Job: connect a cooling-water hose to a threaded port, four times on each vacuum pump, so 800 a year.

The port's face is z = 0 and the port goes down from there. It has a smooth seat 13.6 mm across and 2.5 mm deep, then a G1/4 thread to 14.5 mm deep. The port's mouth is chamfered to 14.3 mm. Some ports are in a 17 mm hexagon, others in an 18 mm round boss.

The hose is braided PVC, 10 mm bore and 15 mm outside, held by a worm-drive clamp 9 mm wide. Water flows at 1.5 L/min and up to 3 bar; no passage may be narrower than 5 mm. Fitters remove the connection with a spanner at service.

Eight hundred a year suits a bar lathe. Free-cutting brass stands water, and 16 mm hexagon bar gives the spanner flats without milling. The 10 mm long hexagon also covers the port's 14.3 mm mouth and stops on its face.

Sealing is by an 11 × 1.5 O-ring in the port's smooth seat. A groove under the hexagon, 11.2 mm across and 2.5 mm wide, leaves 1.2 mm of radial room, so the cord is squeezed 20 %. The groove also gives the G1/4 thread its run-out. The threaded end is 12 mm long and doesn't reach the end of the port's thread.

The hose goes over 25 mm of stem, 10.5 mm across, with a taper to 8.5 mm to start it. Three grooves, 1.5 mm wide, give edges that grip. At 3 bar the water pushes the hose off with only about 26 N. The bore is 6.5 mm.

The part in CadQuery (millimetres):

```python
"""Hose nipple."""

import math

import cadquery as cq

EDGE = 0.4
PIPE_D = 13.157
WATER_BORE = 6.5
NIPPLE_AF, NIPPLE_D, NIPPLE_HEX, NIPPLE_THREAD, NIPPLE_L = 16, 18, 10, 12, 35
NIPPLE_RELIEF, BARB_D, BARBS, BARB_GROOVE = (11.2, 2.5), 10.5, (21, 25, 29), (9.5, 1.5)  # grooves: root, width


def ring(inner, outer, z, height):
    return cq.Workplane("XY", origin=(0, 0, z)).circle(outer / 2).circle(inner / 2).extrude(height)


def hex_bar(flats):
    """A long hexagon bar, corners on the X axis."""
    return cq.Workplane("XY").polygon(6, flats / math.cos(math.pi / 6)).extrude(100, both=True)


part = (
    cq.Workplane("XZ")
    .polyline([
        (WATER_BORE / 2, -NIPPLE_THREAD),
        (PIPE_D / 2 - 1, -NIPPLE_THREAD),
        (PIPE_D / 2, -NIPPLE_THREAD + 1),
        (PIPE_D / 2, 0),
        (NIPPLE_D / 2 - EDGE, 0),
        (NIPPLE_D / 2, EDGE),
        (NIPPLE_D / 2, NIPPLE_HEX - EDGE),
        (NIPPLE_D / 2 - EDGE, NIPPLE_HEX),
        (BARB_D / 2, NIPPLE_HEX),
        (BARB_D / 2, NIPPLE_L - 3),
        (BARB_D / 2 - 1, NIPPLE_L),
        (WATER_BORE / 2, NIPPLE_L),
    ])
    .close()
    .revolve(360, (0, 0), (0, 1))
    .intersect(hex_bar(NIPPLE_AF))
    .cut(ring(NIPPLE_RELIEF[0], NIPPLE_D, 0, -NIPPLE_RELIEF[1]))
)
for z in BARBS:
    part = part.cut(ring(BARB_GROOVE[0], NIPPLE_D, z, BARB_GROOVE[1]))

result = part
```
